This is the top half of a blower's housing. It guides air from a wheel to a round outlet. Datum: the wheel's middle, x along its axis, outlet toward -y, z up.

- Wheel: 146 mm over the blades, 151 mm over its end rings, 136 mm wide.
- Outlet: axis at z = 42, for a 150 mm duct, ending at y = -124.5. A flat panel lies at y = -99.5.
- Two spring clips with M4 threads at x = ±54, z = 109: 13 mm wide, 0.76 mm sheet, 3.1 mm between the legs, which fold 6.3 mm above the hole and end 9.3 mm below it.
- Lower half: meets this one at z = 0 behind y = -30, z = 18 from y = -50 forward, and z = 42 at the collar. A tongue 1.3 mm wide and 1.5 mm high runs along its rear edge, at x = ±82 and y = 97. A lip 0.9 mm thick and 1.5 mm high carries the inside of its collar past the seam, from the collar's end back to y = -96. Bosses for 3.5 x 13 tapping screws at (±81.5, -82) and (±89, 82).
- Inlet rings need 137 mm openings in both sides. Their rims, 144 mm across and 2 mm thick, lie on the outside of the walls. Their 2 mm tabs lie on the rear bosses.
- Greasy air to 45 °C; must not feed a fire.
- 100,000 a year.

The shape is a curved shell with many fixing points, so I injection mould it in flame-retardant PP, with 2.2 mm walls and 0.6° draft. A slide forms the outlet's face.

The air's path should keep widening toward the outlet. From the blade tips I leave 22 mm at the rear and 37 mm at the crown, joined by an arc of 107 mm outside radius. The throat's roof then rises gently into the collar, which is 149 mm outside to enter the duct.

A groove 1.6 mm wide and 1.8 mm deep takes the lower half's tongue with a little play, so the screws close the seam and not the groove's bottom. Screw heads sit 4.5 mm above the seam, which leaves 8.5 mm of a 13 mm screw for the lower boss. The rear bosses' axes stand 7 mm off the wall, so a plate and two gussets tie each one in.

The clips' pads are 3.3 mm thick at the hole and thicken inward by 1.5°, so that a clip pinches with its tips. A tapered nose spreads its legs. The front leg lies in a recess as deep as its sheet, flush with the panel.

The model, in CadQuery:

```python
"""Upper scroll."""

from math import radians, tan
import cadquery as cq

WALL, DRAFT = 2.2, 0.6
SLOPE = tan(radians(DRAFT))
SIDE_X, EDGE_R = 82, 12  # half width, and radius of the side walls' edge
FRONT_Y, REAR_Y = -82.5, 97
MIDDLE_Y = (FRONT_Y + REAR_Y) / 2
TOP_Z = 112  # from the wheel's axis up to the crown
SPIRAL_R = (70, 107)  # front and rear arc
OUTLET_Z, LEDGE_Z, THROAT_FALL = 42, 18, 0.1  # collar's axis, seam at the front lugs, slope of the throat's roof
COLLAR_R, BORE_R, COLLAR_Y = 74.5, 72.5, -124.5  # spigot for a 150 mm duct, EN 1506
BOWL_R = 14  # the bowl's blend into the collar
PORT_R, PLAY = 68.5, 0.25  # side openings for the inlet supports, and their play a side
TAB = 2
LIP = 1.5  # overlap along the seam
LUGS = [(81.5, -82, LEDGE_Z), (89, 82, 0)]  # screw places
LUG_R, LUG_H, LUG_SEAT, EAR, EAR_SLIT, GUSSET = 5.2, 10, 4.5, 8.5, 0.6, 1.6
CLEAR_D = 3.9
HEAD_D = 7.2
FLANGE_Y, BACK_Y, POCKET_DEPTH, RING_R = -99.5, -92, 4.9, 76
FLANGE = [(45, 76), (47, 74), (61, 74), (62.5, 76), (65.5, 76), (83.5, 56.5), (83.5, -55.5)]
POCKETS = [[(15, 73.5), (44.5, 73.5), (44.5, 55)],
           [(63.5, 73.5), (79.5, 56), (60, 43), (50, 54.5), (63.5, 54.5)],
           [(80.5, 53), (80.5, 3), (60, 3), (60, 39.5)]]
NUT_X, NUT_Z, PAD, PAD_TAPER = 54, 67, 3.3, 1.5  # the pad is a wedge, so that a clip pinches it with its tips
NOSE, NOSE_T = (3.4, 5.9), 1.3  # the pad's lead-in, from the hole, and its thickness at the edge
NUT_W = 13
NUT_T = 0.76
NUT_GAP = PAD - 0.2
NUT_TIP = 9.3
RIM_R = 72
SKIN = 2
RIM_Z = SIDE_X + SKIN


def both_sides(points):
    """A right half outline and its mirror image."""
    return [*points, *((-x, y) for x, y in reversed(points))]


def rounded(corners, radius):
    """A polygon with rounded corners."""
    return cq.Sketch().polygon([*corners, corners[0]]).vertices().fillet(radius)


def across(y):
    """The workplane across the outlet at y, on the collar's axis, facing the front."""
    return cq.Workplane("XZ", origin=(0, y, OUTLET_Z))


def downward(z):
    """The level workplane at z, facing down."""
    return cq.Workplane(cq.Plane(origin=(0, 0, z), xDir=(-1, 0, 0), normal=(0, 0, -1)))


def beyond_seam():
    """All above the seam, which steps down from the collar's axis to the wheel's."""
    return (
        cq.Workplane("YZ")
        .polyline([(-200, OUTLET_Z), (BACK_Y + 0.8, OUTLET_Z), (BACK_Y + 2, LEDGE_Z), (-50, LEDGE_Z), (-30, 0),
                   (200, 0), (200, 200), (-200, 200)])
        .close()
        .extrude(200, both=True)
    )


def volute(inset):
    """Spiral, throat and collar: the outside, or at an inset of WALL the air's room."""
    past, radius = 25, BORE_R + WALL - inset
    grow = 2 * (past * SLOPE - inset)
    front_arc, rear_arc = SPIRAL_R
    body = (
        cq.Workplane("XY", origin=(0, MIDDLE_Y, -past))
        .rect(2 * SIDE_X + grow, REAR_Y - FRONT_Y + grow)
        .extrude(past + TOP_Z - inset, taper=DRAFT)
        .faces(">Z").edges("<Y").fillet(front_arc - inset)
        .faces(">Z").edges(">Y").fillet(rear_arc - inset)
        .faces("<X or >X").edges("not <Z").fillet(EDGE_R - inset)
    )
    # Throat: round above, flat at the sides
    foot = radius + 60 * SLOPE
    outline = (
        across(BACK_Y - 1.5 + inset / 4)
        .moveTo(foot, -60)
        .lineTo(radius, 0)
        .threePointArc((0, radius), (-radius, 0))
        .lineTo(-foot, -60)
        .close()
        .val()
    )
    throat = cq.Solid.extrudeLinear(cq.Face.makeFromWires(outline), cq.Vector(0, 80, -80 * THROAT_FALL))
    # The collar's bore ends in a bowl
    floor, mouth = FRONT_Y + 1.2 - inset, COLLAR_Y - 30 if inset else FLANGE_Y + 1
    profile = (
        cq.Sketch()
        .polygon([(0, mouth), (radius, mouth), (radius, floor), (0, floor + 2), (0, mouth)])
        .vertices(">X and (not <Y)")
        .fillet(BOWL_R + WALL - inset)
    )
    bowl = cq.Workplane("XY", origin=(0, 0, OUTLET_Z)).placeSketch(profile).revolve(360, (0, 0, 0), (0, 1, 0))
    return body.union(cq.Workplane(obj=throat)).union(bowl)


def behind_pads():
    """The room for the clip nuts' threaded legs."""
    y = FLANGE_Y + NUT_T + PAD - 10 * tan(radians(PAD_TAPER)) + 5 / 2
    return (
        downward(OUTLET_Z + NUT_Z + 10)
        .pushPoints([(-NUT_X, y), (NUT_X, y)])
        .rect(NUT_W + 1, 5)
        .extrude(10 + NUT_TIP + 0.7, taper=PAD_TAPER)
    )


def round_nose(x):
    """The room for a clip nut's fold; it leaves a nose on the pad that spreads the legs."""
    middle = NUT_T + NUT_GAP / 2
    outline = [(-1, NOSE[0]), (NUT_T, NOSE[0]), (middle - NOSE_T / 2, NOSE[1]), (middle + NOSE_T / 2, NOSE[1]),
               (NUT_T + PAD, NOSE[0]), (10, NOSE[0]), (10, 15), (-1, 15)]
    return (
        cq.Workplane("YZ", origin=(x, 0, 0))
        .polyline([(FLANGE_Y + deep, OUTLET_Z + NUT_Z + out) for deep, out in outline])
        .close()
        .extrude(NUT_W / 2 + 0.3, both=True)
    )


def flange():
    """Ribbed flange with the collar and two pads for clip nuts."""
    before_back = (
        cq.Workplane(cq.Plane(origin=(0, BACK_Y, OUTLET_Z), xDir=(1, 0, 0), normal=(0, -1, -SLOPE)))
        .rect(400, 400)
        .extrude(20)
    )
    body = (
        across(BACK_Y + 0.5)
        .placeSketch(rounded(both_sides(FLANGE[::-1]), 2))
        .extrude(BACK_Y + 0.5 - FLANGE_Y, taper=1)
        .intersect(before_back)
    )

    ring = across(BACK_Y).circle(RING_R).extrude(10, taper=1.5)
    inward = cq.Plane(origin=(0, FLANGE_Y - 1, OUTLET_Z), xDir=(-1, 0, 0), normal=(0, 1, 0))
    for corners in [*POCKETS, *(both_sides(p)[len(p):] for p in POCKETS)]:
        pocket = (
            cq.Workplane(inward)
            .placeSketch(rounded(corners[::-1], 0.8))
            .extrude(POCKET_DEPTH + 1, taper=1.5)
        )
        body = body.cut(pocket.cut(ring))

    nuts = across(FLANGE_Y).pushPoints([(-NUT_X, NUT_Z), (NUT_X, NUT_Z)])
    body = (
        body.cut(behind_pads())
        .cut(nuts.box(NUT_W + 0.6, 2 * (NUT_TIP + 0.7), 2 * NUT_T, combine=False))
        .cut(across(FLANGE_Y).pushPoints([(-NUT_X, NUT_Z), (NUT_X, NUT_Z)]).circle(3).extrude(10, both=True))
        .cut(round_nose(-NUT_X))
        .cut(round_nose(NUT_X))
    )

    length = FLANGE_Y + 1 - COLLAR_Y
    collar = across(FLANGE_Y + 1).circle(COLLAR_R + length * SLOPE).extrude(length, taper=DRAFT)
    return body.union(collar)


def lug(reach):
    """A screw boss on the seam with its rounded ear, pointing to +x. Off the wall, a plate and two gussets tie it in."""
    body = (
        cq.Workplane("XY", origin=(0, 0, EAR_SLIT / 2))
        .rect(2 * EAR, 2.4)
        .extrude(LUG_H - EAR_SLIT / 2, taper=1.5)
        .faces(">Z").edges(">X").fillet(4.5)
    )
    if reach > 0:
        tie = (
            cq.Workplane("XY")
            .center(-(reach + 1) / 2, 0)
            .rect(reach + 1, 2 * LUG_R - 0.4)
            .extrude(LUG_H - 0.5, taper=1)
        )
        gap = (
            downward(LUG_H + 1)
            .center((reach + 0.2) / 2, 0)
            .rect(reach + 0.2, 2 * (LUG_R - GUSSET) - 0.4)
            .extrude(LUG_H + 1 - LUG_SEAT, taper=2)
        )
        body = body.union(tie).cut(gap)
    return body.union(cq.Workplane("XY").circle(LUG_R).extrude(LUG_H - 0.5, taper=1))


def seam_band(inner, outer, start, height):
    """A strip along the rear seam, between two offsets from the wall's outside."""
    def block(out):
        return (
            cq.Workplane("XY", origin=(0, MIDDLE_Y, 0))
            .rect(2 * (SIDE_X + out), REAR_Y - FRONT_Y + 2 * out)
            .extrude(height)
            .edges("|Z").fillet(EDGE_R + out)
        )

    rear = cq.Workplane("XY", origin=(0, start + 50, 0)).box(300, 100, 4 * height)
    return block(outer).cut(block(inner)).intersect(rear)


def scroll_half():
    """The upper half with its flange, lugs and openings for the inlet supports."""
    half = volute(0).union(flange())
    for x, y, z in LUGS:
        boss = lug(x - SIDE_X)
        half = half.union(boss.translate((x, y, z)))
        half = half.union(boss.rotate((0, 0, 0), (0, 0, 1), 180).translate((-x, y, z)))
    return (
        half.union(seam_band(-1, 1.6, RIM_R + 1, 3))
        .cut(volute(WALL))
        .intersect(beyond_seam())
        .cut(cq.Workplane("YZ").circle(PORT_R).extrude(SIDE_X + 5, both=True))
    )


def collar_lap(play):
    """The room for the lower half's lip, in the inner half of the collar's wall."""
    depth = BACK_Y - COLLAR_Y - 4 + play
    return (
        across(COLLAR_Y)
        .rect(2 * (BORE_R + 0.9 + play), 2 * (LIP + play))
        .extrude(-depth)
        .cut(across(COLLAR_Y).circle(BORE_R - play).extrude(-depth))
    )


def tab_seats():
    """The room for the supports' tabs between the rear lugs."""
    x, y = RIM_Z - PLAY + EAR, LUGS[1][1]
    return (
        cq.Workplane("XY")
        .pushPoints([(-x, y), (x, y)])
        .box(2 * EAR, 2 * EAR, TAB, centered=(True, True, False))
    )


scroll = (
    scroll_half()
    .cut(seam_band(-1.1, 0.5, RIM_R + 2.5, LIP + 0.3))
    .cut(collar_lap(0.15))
    .cut(tab_seats())
)
for x, y, z in LUGS:
    scroll = (
        scroll.copyWorkplane(cq.Workplane("XY", origin=(0, 0, z + LUG_H + 1)))
        .pushPoints([(x, y), (-x, y)])
        .cboreHole(CLEAR_D, HEAD_D, LUG_H + 1 - LUG_SEAT, LUG_H + 1)
    )

result = scroll
```
